A tilted operator panel stands on two short posts at the front of a bench trainer. I need the post.

It stands on an aluminium deck 3.5 thick, with a 9 mm hole on the post's axis; an M8 x 16 screw comes up through it. On top it meets a bar of 30 x 30 slotted profile (slot 8) that rises to the rear at 30 degrees. The two centre lines cross 49 above the deck. A flat steel link, 5 thick and 11 wide, joins post and bar. It lies in the outer side face, with M5 set screws 15 and 35 below the crossing.

Someone jabbing a button with 50 N puts up to 4.7 N m on one post's foot, tipping it rearward. Indoor use, 240 a year.

The link has to lie in a slot that continues from bar to post, so the post is cut from the same 30 x 30 profile in 6063. That needs no die and no welding.

The bar rises at 30 degrees, so the two centre lines meet at 120. Splitting that evenly gives a saw cut 30 degrees off square, and both cut faces match. The post measures 49 on its axis, 57.7 at the front and 40.3 at the rear.

The profile's 6.8 core is already the tapping size for M8. It is tapped 15 deep, and the screw engages 12.5 after the deck. Tipping about the post's edge, 15 from the axis, puts about 4.7 / 0.015 = 310 N on that screw, which is little for M8. The anodised profile needs no other work.

The model, in FreeCAD:

```python
"""Panel post, drawn lying down: its foot on the deck is at x = 0, +x points up and +z to the front."""

import math
import FreeCAD as App
import Part
from FreeCAD import Vector

BAR, BAR_MOUTH, BAR_LIP, BAR_FLOOR, BAR_CORE = 30, 8.2, 12.8, 6, 6.8
BAR_CORNER, BAR_CORNER_D = 11.6, 3.3
PANEL_SLOPE = 30
MITRE = (90 - PANEL_SLOPE) / 2
POST_L = 49
RIGHT = Vector(1, 0, 0)


def both_sides(half):
    """A closed outline from its right half, which runs from the bottom to the top."""
    return [*half, *[(-u, v) for u, v in reversed(half) if u]]


def prism(points, along):
    return Part.Face(Part.makePolygon([*points, points[0]])).extrude(along)


BAR_CORNERS = [(a * BAR_CORNER, b * BAR_CORNER) for a in (-1, 1) for b in (-1, 1)]


def bar(length):  # catalogue profile, bought by the length
    m, face = BAR_MOUTH / 2, BAR / 2
    outline = both_sides([(4.35, BAR_FLOOR), (8.25, 9.9), (8.25, BAR_LIP), (m, BAR_LIP), (m, face - 0.7), (m + 0.7, face)])
    slot = prism([Vector(0, u, v) for u, v in outline], RIGHT * length)

    block = Part.makeBox(length, BAR, BAR, Vector(0, -face, -face))
    long_edges = [e for e in block.Edges if e.BoundBox.XLength > length / 2]
    block = block.makeFillet(2, long_edges)

    cutters = [slot.rotated(Vector(0, 0, 0), RIGHT, 90 * k) for k in range(4)]
    cutters.append(Part.makeCylinder(BAR_CORE / 2, length, Vector(0, 0, 0), RIGHT))
    for y, z in BAR_CORNERS:
        cutters.append(Part.makeCylinder(BAR_CORNER_D / 2, length, Vector(0, y, z), RIGHT))
    return block.cut(cutters)


post = bar(POST_L + BAR / 2)

# mitred top, longer at the front
rise = BAR * math.tan(math.radians(MITRE))
waste = prism(
    [
        Vector(POST_L - rise, -BAR, -BAR),
        Vector(POST_L + BAR, -BAR, -BAR),
        Vector(POST_L + BAR, -BAR, BAR),
        Vector(POST_L + rise, -BAR, BAR),
    ],
    Vector(0, 2 * BAR, 0),
)
post = post.cut(waste)

# M8 thread in the core, 15 deep from the foot
post = post.cut(Part.makeCylinder(8 / 2, 15, Vector(0, 0, 0), RIGHT))

result = post
Part.show(result)
```
